A desktop robot arm turns on an upright servo, and this piece closes the arm's base from below, holds that servo and ties the arm to the table with a 25 mm strap or M3 bolts on both y sides. Datum is the turning axis at table level: the servo's shaft stands on it, with the flange underside at z 30.6, a case 40.5 x 20 mm centred at x -10.25 and reaching 27 below the flange, holes on 49 x 10, and a lead leaving the +x end at z 7. The base shell is 65 square inside, centred at x -4.5, with side notches 47.4 wide and 4.4 high, a channel 24 wide in the -x wall, from the bottom up and out to x -37.75, that passes the servo's flange and its seat, an opening for the leads in the +x wall at y -15, from z 13 up, and screw columns ending at z 4.4 at x -31.5 and 22.5, y ±27; a controller box puts two tongues underneath, 9 wide and 3 thick, at y ±15 with screws at x 22. Stall torque is 1.08 N m, use is indoors, and 100 are made yearly.

Servo torque and hold-down pull meet in this piece, so both go into one PLA print, laid flat. The lugs then run along the layers, and the servo seats are clean top faces.

The plate is 64.6 mm square and 4.4 thick, 0.2 a side smaller than the shell. Its lugs reach y ±46, each with a slot of 33 x 3.6 mm that takes either the strap or M3 bolts.

Two pedestals rise to z 30.6. Cheeks hold the case with 0.2 mm a side, and the flange screws go into pilots 12 mm deep. At stall the holes' 49 mm spacing keeps the force to 1.08 / 0.049 = 22 N. The rear pedestal is slit 4.8 mm wide, so the servo drops in with its lead attached.

Grooves underneath take the box's tongues, under bosses that give their screws depth. Two small steps in each groove's roof let it bridge round the screw hole.

The model, in build123d:

```python
"""Base floor. Carries the strap lugs and the base servo, and goes in from below once the leads are laid. Origin: on the turning axis, at table level."""

from build123d import *

FIT = 0.2                        # play a side between printed pieces
LEAD_IN = 0.5
M3_CLEAR = 3.4
BIG_PILOT = 2.3
SERVO_L, SERVO_W, SERVO_OFFSET = 40.5, 20, 10.25   # the case's middle lies this far from the shaft
SERVO_PITCH_L = 49
SERVO_PITCH_W = 10
GROMMET_W = 4.4
HORN_TOP = 19
SERVO_HOLES = [(SERVO_OFFSET + i * SERVO_PITCH_L / 2, j * SERVO_PITCH_W / 2) for i in (-1, 1) for j in (-1, 1)]
CUP_TOP = 55
CUP_T = 3
CUP_UNDER = CUP_TOP - CUP_T
HORN_SEAT, SPLINE_FLOAT = 1.6, 0.8   # the base horn has no centre screw: it slides on its spline and passes torque only
BASE_W, BASE_ROUND, WALL, FLOOR = 69, 7, 2, 2
BASE_X = -4.5                    # the servo lies lengthwise, so the base's middle is ahead of its shaft
BASE_SERVO_Z = CUP_UNDER - HORN_SEAT - SPLINE_FLOAT - HORN_TOP   # flanges of the upright servo
PEDESTAL_L, PEDESTAL_W, PEDESTAL_CHEEK = 54.6, 23.6, 4
FLOOR_SCREWS = [(BASE_X + i * 27, j * 27) for i in (-1, 1) for j in (-1, 1)]
STRAP_LUG, STRAP_REACH, STRAP_SLOT, STRAP_SLOT_Y, FOOT_T = 47, 46, (33, 3.6), 40.6, 4.4
TONGUE_W, TONGUE_T, TONGUE_SCREWS = 9, 3, [(22, -15), (22, 15)]  # tongues and screws tie the box to the base
GATE_Z = 13
LOW = (Align.CENTER, Align.CENTER, Align.MIN)


def level(z):
    return Plane.XY.offset(z)


inner = BASE_W - 2 * WALL - 2 * FIT
with BuildPart() as floor:
    with BuildSketch():
        with Locations((BASE_X, 0)):
            RectangleRounded(inner, inner, BASE_ROUND - WALL - FIT)
    extrude(amount=FOOT_T)
    chamfer(floor.edges().group_by(Axis.Z)[-1], LEAD_IN)
    # Strap lugs: each slot takes a 25 mm strap or M3 bolts
    with BuildSketch():
        with Locations((BASE_X, 0)):
            RectangleRounded(STRAP_LUG, 2 * STRAP_REACH, 3)
        with Locations((BASE_X, -STRAP_SLOT_Y), (BASE_X, STRAP_SLOT_Y)):
            RectangleRounded(*STRAP_SLOT, 0.8, mode=Mode.SUBTRACT)
    extrude(amount=FOOT_T)
    # Servo pedestals, with cheeks that centre the case; the rear one is slit for the lead
    with BuildSketch():
        with Locations((-SERVO_OFFSET, 0)):
            RectangleRounded(PEDESTAL_L, PEDESTAL_W, 1)
    extrude(amount=BASE_SERVO_Z)
    with BuildSketch(level(FOOT_T)):
        with Locations((-SERVO_OFFSET, 0)):
            Rectangle(SERVO_L - 2 * PEDESTAL_CHEEK, PEDESTAL_W)
        with Locations((SERVO_L / 2, 0)):
            Rectangle(SERVO_L / 2 + 2, GROMMET_W + 2 * FIT)
    extrude(amount=BASE_SERVO_Z, mode=Mode.SUBTRACT)
    with Locations((-SERVO_OFFSET, 0, FLOOR)):
        Box(SERVO_L + 2 * FIT, SERVO_W + 2 * FIT, BASE_SERVO_Z, align=LOW, mode=Mode.SUBTRACT)
    with BuildSketch(level(BASE_SERVO_Z)):
        with Locations((-SERVO_OFFSET, 0)):
            Rectangle(SERVO_L + 2 * FIT + LEAD_IN, SERVO_W + 2 * FIT + LEAD_IN)
    extrude(amount=-LEAD_IN, taper=45, mode=Mode.SUBTRACT)
    with Locations(*[(-x, y, BASE_SERVO_Z) for x, y in SERVO_HOLES]):
        Hole(BIG_PILOT / 2, 12)
    # Bosses and grooves for the box's tongues
    with BuildSketch(level(FLOOR)):
        with Locations(*TONGUE_SCREWS):
            RectangleRounded(TONGUE_W + 1, TONGUE_W + 5, 1)
    extrude(amount=GATE_Z - FLOOR)
    with BuildSketch():
        with Locations(*[(x + TONGUE_W / 2, y) for x, y in TONGUE_SCREWS]):
            Rectangle(2 * (TONGUE_W + FIT), TONGUE_W + 2 * FIT)
    extrude(amount=TONGUE_T, mode=Mode.SUBTRACT)
    with Locations(*TONGUE_SCREWS):
        Cylinder(BIG_PILOT / 2, GATE_Z, align=LOW, mode=Mode.SUBTRACT)
        # Two steps let the groove's roof bridge round the hole
        Box(BIG_PILOT, TONGUE_W + 2 * FIT, TONGUE_T + 0.4, align=LOW, mode=Mode.SUBTRACT)
        Box(BIG_PILOT, BIG_PILOT, TONGUE_T + 0.8, align=LOW, mode=Mode.SUBTRACT)
    with Locations(*[Location((x, y, 0), (180, 0, 0)) for x, y in FLOOR_SCREWS]):
        CounterSinkHole(M3_CLEAR / 2, 3.2, FOOT_T, 90)

result = floor.part
```
